This is the toothed member that holds a child's prosthetic elbow at ten angles, 14.5° apart. Origin: the hinge axis; 0° is the middle of the ten, anticlockwise positive, seen from the face where a sleeve enters.

- Lock tongue: 2 mm wide, across the full thickness, reaching inward to radius 15.5 mm.
- Housing window: 5.3 mm wide; over the tongue's slots its flat roof lies 18.1 mm from the axis.
- Shaft: hexagon 9.97 mm across flats, one corner cut off 5.3 mm from the axis and pointing to -74.25°. It drives the forearm and enters from the face opposite the sleeve.
- Sleeve: 13.4 mm outside diameter. Its end must centre your part before the shaft goes in.
- Two 4 mm stop dowels: one at radius 14.5 mm, -133°, standing out of the face opposite the sleeve; one at radius 13.1 mm, 113.3°, standing out of the sleeve's face.

The torque is 15 N m, through the tongue or either dowel. Keep it light. Grease and sweat. 300 a year.

Fifteen newton metres at a radius of 16.5 mm is 910 N on one tooth. With a rim radius of 17.5 mm and a thickness of 4.5 mm, the part clears its window. The slots are 2.12 mm wide and 2.6 mm deep, with 0.8 mm corner radii. The tooth between them is 1.9 mm thick where it bends most, and sees about 370 MPa. 6061 aluminium would yield there; I use 420 stainless, hardened to 46 HRC.

Outline, slots and holes are milled in one set-up, so the slots stay true to the axis. The 10 mm hexagon is broached with its one cut corner. A socket of 13.5 mm, 1.2 mm deep, takes the sleeve's end.

The dowels press into holes 0.015 mm under size, ground after hardening, in bosses of 3.8 mm radius. Each hole has a lead-in on the side from which its pin enters. Five 5 mm holes and a hollow between the bosses save weight. The hollow trims the boss at 113.3° to 3.5 mm, which leaves 1.5 mm of wall beside its dowel hole.

The model, in CadQuery:

```python
"""Gear sector."""

import math
import cadquery as cq

LOCK_FIRST, LOCK_PITCH, LOCK_COUNT = 9, 14.5, 10
EXTENDED, FLEXED = 5, 141  # the two stops
EDGE = 0.3
SECTOR_AF = 10
HEX_KEY = 0.3
SLEEVE_D = 13.5
SECTOR_R = 17.5
SECTOR_T = 4.5
SECTOR_ARC = 150
SLOT_W, SLOT_DEPTH, SLOT_R = 2.12, 2.6, 0.8
LIGHT_D, LIGHT_R, LIGHT_PITCH, LIGHT_COUNT = 5, 10.4, 39, 5
SOCKET_DEPTH, SOCKET_LEAD, HEX_LEAD = 1.2, 0.4, 0.6  # the sleeve's end lies in the top face
HUB_R, SCOOP_R = 8.4, 20
STOP_D, STOP_PRESS, STOP_BOSS_R = 4, 0.015, 3.8
LONG_PIN_R = 14.5
YOKE_T = 19
YOKE_UNDER = 9
BUMPER_FOOT_T = 7
FRONT = YOKE_T / 2


def polar(r, angle, centre=(0, 0)):
    return (centre[0] + r * math.cos(math.radians(angle)), centre[1] + r * math.sin(math.radians(angle)))


def turned(point, angle, centre=(0, 0)):
    """A point of a frame that is turned by angle and has its origin at centre."""
    return polar(point[1], angle + 90, polar(point[0], angle, centre))


def bearing_of(a, b):
    return math.degrees(math.atan2(b[1] - a[1], b[0] - a[0]))


def belt(*wheels):
    """The outline of a belt that runs anticlockwise round wheels (centre, radius); a radius of 0 is a sharp corner."""
    runs = []
    for (a, ra), (b, rb) in zip(wheels, wheels[1:] + wheels[:1]):
        way = bearing_of(a, b) - math.degrees(math.asin((rb - ra) / math.dist(a, b)))
        runs.append((polar(ra, way - 90, a), polar(rb, way - 90, b), way))
    outline = cq.Workplane("XY").moveTo(*runs[-1][1])
    for (centre, r), before, after in zip(wheels, runs[-1:] + runs[:-1], runs):
        if r:
            middle = polar(r, before[2] + (after[2] - before[2]) % 360 / 2 - 90, centre)
            outline = outline.threePointArc(middle, after[0])
        outline = outline.lineTo(*after[1])
    return outline.close()


LOCK_MIDDLE = LOCK_FIRST + LOCK_PITCH * (LOCK_COUNT - 1) / 2
CRADLE_X = FRONT + BUMPER_FOOT_T / 2
CRADLE_Z = math.sqrt(LONG_PIN_R ** 2 - CRADLE_X ** 2)
LONG_PIN_AT = turned((CRADLE_Z, -CRADLE_X), EXTENDED - LOCK_MIDDLE)
SHORT_PIN_AT = turned((YOKE_UNDER, FRONT), FLEXED - LOCK_MIDDLE)
LIGHT_HOLES = [polar(LIGHT_R, LIGHT_PITCH * (k - (LIGHT_COUNT - 1) / 2) - 4) for k in range(LIGHT_COUNT)]


def keyed_hexagon(af):
    """With the corner toward +x cut off, so that shaft and sector go together one way only."""
    key = cq.Workplane("XY", origin=(af / 2 + HEX_KEY, 0, 0)).box(af, af, SECTOR_T, centered=(False, True, False))
    return cq.Workplane("XY").polygon(6, af / math.cos(math.radians(30))).extrude(SECTOR_T).cut(key)


def sector_blank():
    ends = [polar(SECTOR_R, side * SECTOR_ARC / 2) for side in (-1, 1)]
    body = belt((ends[0], 0), (ends[1], 0), (SHORT_PIN_AT, STOP_BOSS_R), (LONG_PIN_AT, STOP_BOSS_R)).extrude(SECTOR_T)
    rim = cq.Workplane("XY").moveTo(*ends[0]).threePointArc((SECTOR_R, 0), ends[1]).close().extrude(SECTOR_T)
    scoop = (
        cq.Workplane("XY")
        .moveTo(*polar(HUB_R + SCOOP_R, bearing_of(SHORT_PIN_AT, LONG_PIN_AT) - 90))
        .circle(SCOOP_R)
        .extrude(SECTOR_T)
    )
    return body.union(rim).cut(scoop)


slots = (
    cq.Workplane("XY")
    .polarArray(SECTOR_R, LOCK_FIRST - LOCK_MIDDLE, LOCK_PITCH, LOCK_COUNT, fill=False)
    .rect(2 * SLOT_DEPTH, SLOT_W)
    .extrude(SECTOR_T)
    .edges("|Z")
    .fillet(SLOT_R)
)

sector = (
    sector_blank()
    .cut(slots)
    .cut(keyed_hexagon(SECTOR_AF).rotate((0, 0, 0), (0, 0, 1), -LOCK_MIDDLE))
    .faces(">Z")
    .workplane(origin=(0, 0, SECTOR_T))
    .cskHole(SLEEVE_D, SLEEVE_D + 2 * SOCKET_LEAD, 90, depth=SOCKET_DEPTH)
    .pushPoints(LIGHT_HOLES)
    .hole(LIGHT_D)
    .pushPoints([LONG_PIN_AT])
    .hole(STOP_D - STOP_PRESS)
    .pushPoints([SHORT_PIN_AT])
    .cskHole(STOP_D - STOP_PRESS, STOP_D + 2 * EDGE, 90)
)

# lead-ins
for place, mouth in (((0, 0), SECTOR_AF / 2 + HEX_LEAD), (LONG_PIN_AT, STOP_D / 2 + EDGE)):
    sector = sector.cut(cq.Workplane(obj=cq.Solid.makeCone(mouth, mouth - 1, 1, pnt=cq.Vector(*place, 0))))

result = sector
```
